Each end of the two push-pull cables in a powered glove needs a stiff end piece for the 1.5 mm wire rope, 200 a year, that carries up to 59 N of push and 42 N of pull and slides in a plastic bore of 3.3 mm so the rope can't buckle. At the hand it passes through a 12 mm long coupler with a 3.1 mm bore and is clamped between two M3 nuts 1.5 mm high; the guide's mouth lies 12.5 mm behind the coupler's rear face, and the coupler moves 9.1 mm forward and 6.5 mm back from there. At the other end the same piece screws into an M3 clevis with a lock nut, and at both it must be fitted with the rope already attached, through an M4 thread with a 3.24 mm core. In the hand's guide this thread is a wire insert 8 mm long, which begins 16.5 mm behind the mouth; the fitting screwed into it from the rear begins at 20.5 mm.

The rope is best soldered, and brass C360 both solders and turns well, so the piece is turned from bar and nickel-finished.

Its shank is 3.2 mm in diameter: it passes the 3.24 mm thread core and has 0.1 mm of play in the 3.3 mm bore. The rope sits in a 1.6 mm hole 10 mm deep. The solder sees 59 / (π × 1.5 × 10) = 1.3 MPa, and the wall round it 10 MPa.

The other 25 mm are M3. Coupler and two nuts take 15 mm, and the rest lets the position be set. With 1 mm of thread showing in front, the piece reaches 25.5 mm behind the coupler's rear face. Fully forward, the guide's mouth is 21.6 mm behind that face, so nearly 4 mm of the 15 mm shank are still guided. Fully back, the mouth is 6 mm behind the face, and the piece reaches 19.5 mm into the guide. That is 1 mm short of the fitting, but 3 mm into the wire insert, where the shank has only 0.04 mm of play and can catch on the coils. The guide's designer is therefore asked to change the hand's two inserts to 4 mm long ones, flush with the guide's rear end: they still take the whole 4 mm thread of the fitting, and the shank stops 1 mm short of them.

The same thread takes the clevis and its lock nut, so one piece serves all four ends. Both ends are chamfered 0.3 mm.

The part in CadQuery (millimetres):

```python
"""Terminal. Threaded tip at the origin; the wire rope is soldered into the shank."""

import cadquery as cq

THREAD_D = 3
THREAD_L = 25
SHANK_L = 15
SOLDER_D = 1.6
SOLDER_L = 10
SHANK_D = 3.2  # 3.5 would not pass the core of the M4 insert, so that no finished cable could be fitted
TURNED_EDGE = 0.3

terminal = (
    cq.Workplane("XZ")
    .polyline([
        (0, 0),
        (THREAD_D / 2, 0),
        (THREAD_D / 2, THREAD_L),
        (SHANK_D / 2, THREAD_L + TURNED_EDGE),
        (SHANK_D / 2, THREAD_L + SHANK_L),
        (0, THREAD_L + SHANK_L),
    ])
    .close()
    .revolve(360, (0, 0, 0), (0, 1, 0))
    .faces("<Z or >Z")
    .edges()
    .chamfer(TURNED_EDGE)
    .faces(">Z")
    .workplane(origin=(0, 0, THREAD_L + SHANK_L))
    .hole(SOLDER_D, SOLDER_L)
)

result = terminal
```
